We need 20,000 pins a year for the handle lever of a circuit breaker, two to each lever. The lever is a U of 2 mm sheet, 47.4 mm wide outside, with 6.2 mm holes, and the room round it is 57 mm wide. One pin holds two main springs, 13.35 mm either side of the middle, which pull with up to about 590 N each; the other presses on a 3 mm thick cradle in the middle to reset the breaker, with up to 600 N if someone pushes the handle with 250 N. The pins are pushed in from the left by hand on the bench, must not work loose in years of switching, and run greased inside the closed case.

Bending decides the diameter. The reset pin is the worse case: 600 N in the middle of a 45.4 mm span gives 600 x 45.4 / 4 = 6,810 N·mm, and 6 mm round steel then sees about 320 MPa. The spring pin sees about 260 MPa, so one pin serves both places.

The pin is cold headed from 23MnB4 and quenched and tempered to 32 HRC, which leaves a wide margin over that stress. Zinc plating protects it from rust.

A 9 mm head, 2 mm thick, stops it on the left. On the right, a rolled groove of 5 mm diameter takes a standard DIN 6799 clip, which is quick to fit at a bench. There is 47.8 mm under the head before the clip's play begins, 0.4 mm more than the lever's width, so the clip goes on without force. At 52.2 mm overall, the pin fits the room.

The part in CadQuery (millimetres):

```python
"""Yoke pin."""

import cadquery as cq

PLAY = 0.2
YOKE_X = 23.7
YOKE_PIN = 6
CLIP_PLAY = 0.1
YOKE_PIN_SIZE = (YOKE_PIN, 2 * (YOKE_X + PLAY), 5, 0.75)


def pin_profile(diameter, grip):
    r = diameter / 2
    return [(0, -2), (r + 1.5, -2), (r + 1.5, 0), (r, 0), (r, grip + 2.1), (r - 0.3, grip + 2.4), (0, grip + 2.4)]


def headed_pin(diameter, grip, groove, width):
    """With a groove for a DIN 6799 clip."""
    pin = (
        cq.Workplane("XZ")
        .polyline(pin_profile(diameter, grip))
        .close()
        .revolve(360, (0, 0, 0), (0, 1, 0))
    )
    ring = (
        cq.Workplane("XY", origin=(0, 0, grip + CLIP_PLAY))
        .circle(diameter)
        .circle(groove / 2)
        .extrude(width)
    )
    return pin.cut(ring)


result = headed_pin(*YOKE_PIN_SIZE)
```
